The door of a furnace chamber has a thin sheet shell, open at top and bottom. A frame in each end takes the screws of a flat cap. Sizes are from the tube's axis and the seam, forward into the door.

1. The shell is 337 mm wide inside and 216.5 mm deep, with 8.5 mm corner radii. Its lips' bends reach 4 mm from the seam.
2. The cap must lie flat. Its 5.5 mm holes are at ±159.5, 30 and 148 forward, and ±120, 207.5 forward.
3. A casing 282 mm wide and 141 mm deep is lowered in through the upper frame.
4. Air slots in the lower cap reach 148 mm to the left and 170 mm forward. They stay open.
5. A magnet bracket with two M3 threads stands on the lower frame, 158.5 mm left, 9.5 and 20.5 mm forward.
6. The lower cap carries the lining, which weighs well under the whole carriage's 370 N. A trapped tool can push it up with 1500 N.
7. 60 pieces a year.

Sheet this thin can't hold the caps' screws, so a thicker U lies inside each end of the shell. It is laser-cut from 5 mm S235, which welds readily to the shell and gives an M5 thread six turns. Even the carriage's whole 370 N would put only about 62 N on each of the six screws. A tool's push from below goes straight from cap to frame.

The U is 18 mm wide, with the threads in the middle of its sides. Its opening is 301 mm, so the casing passes with 9.5 mm on each side and the air slots stay clear by 2.5 mm. The arms stop 5 mm from the seam, 1 mm short of the lips' bends.

The outer edge has a 2 mm bevel on the cap's side. The weld lies in it and is dressed flush, so the cap seats flat.

Top and bottom use the same frame, turned over so that the bevel always faces the cap. The bracket's two 3.4 mm holes are idle in the upper one.

The part in build123d (millimetres):

```python
"""Door shell frame. Welded into each end of a shell; it takes the cap's screws. On the cap's side, z = 0, the weld lies in a bevel and is dressed flush."""

from build123d import *

UP = (0, 0, 1)
RIGHT = (1, 0, 0)
BACK = (0, 1, 0)
SIDES = (-1, 1)
CUT = Mode.SUBTRACT
CLEAR = {3: 3.4, 4: 4.5, 5: 5.5, 6: 6.6, 8: 9}
SHEET = 1.5
SHELL_X = 170
SHELL_R = 10
DOOR, REAR = -1, 1  # the way each half lies from the seam
DEPTH = {DOOR: 218, REAR: 193}
RING_T, RING_W, RING_END, RING_BEVEL = 5, 18, 5, 2
SWITCH_X = SHEET + RING_W - SHELL_X
SWITCH_Y = 15
SWITCH_FOOT_SCREWS = [(-8, s * 5.5) for s in SIDES]


def at_z(z, points):
    return [(x, y, z) for x, y in points]


def shifted(points, du, dv):
    return [(u + du, v + dv) for u, v in points]


def facing(point, way, x_way=None):
    """A place whose z axis points along way."""
    return Plane(point, x_dir=x_way, z_dir=way).location


def rods(diameter, points, way, length, mode=Mode.ADD):
    with Locations([facing(p, way) for p in points]):
        Cylinder(diameter / 2, length, align=(Align.CENTER, Align.CENTER, Align.MIN), mode=mode)


def drill(diameter, points, way, depth):
    rods(diameter, points, way, depth, CUT)


def outline(points):
    """A polygon of (u, v) or (u, v, corner radius)."""
    with BuildSketch() as shape:
        Polygon(*[p[:2] for p in points], align=None)
        for u, v, radius in (p for p in points if len(p) == 3):
            fillet(shape.vertices().sort_by_distance((u, v, 0))[0], radius)
    return shape.sketch


def prism(points, axis, start, end, mode=Mode.ADD):
    """An outline drawn out along "x" (points are y, z), "y" (x, z) or "z" (x, y)."""
    plane, way = {"x": (Plane.YZ, RIGHT), "y": (Plane.XZ, BACK), "z": (Plane.XY, UP)}[axis]
    extrude(Pos(Vector(way) * min(start, end)) * (plane * outline(points)), abs(end - start), dir=way, mode=mode)


def mirrored(half):
    """A whole outline from its half on the +u side."""
    return half + [(-p[0], *p[1:]) for p in reversed(half)]


def cap_screws(half):
    edge = SHEET + RING_W / 2
    return [(s * x, half * y) for s in SIDES for x, y in ((SHELL_X - edge, 30), (SHELL_X - edge, DEPTH[half] - 70), (120, DEPTH[half] - edge))]


def switch_foot_screws(half):
    return shifted(SWITCH_FOOT_SCREWS, SWITCH_X, half * SWITCH_Y)


half = DOOR

x, depth = SHELL_X - SHEET, DEPTH[half] - SHEET
with BuildPart() as frame:
    prism(mirrored([(x, half * depth, SHELL_R - SHEET), (x, half * RING_END), (x - RING_W, half * RING_END), (x - RING_W, half * (depth - RING_W), 4)]), "z", 0, RING_T)
    rim = [edge for edge in frame.edges().group_by(Axis.Z)[0] if abs(edge.center().X) > x - RING_W / 4 or abs(edge.center().Y) > depth - RING_W / 4]
    chamfer(rim, RING_BEVEL)
    drill(5, at_z(0, cap_screws(half)), UP, RING_T)
    drill(CLEAR[3], at_z(0, switch_foot_screws(half)), UP, RING_T)

result = frame.part
```
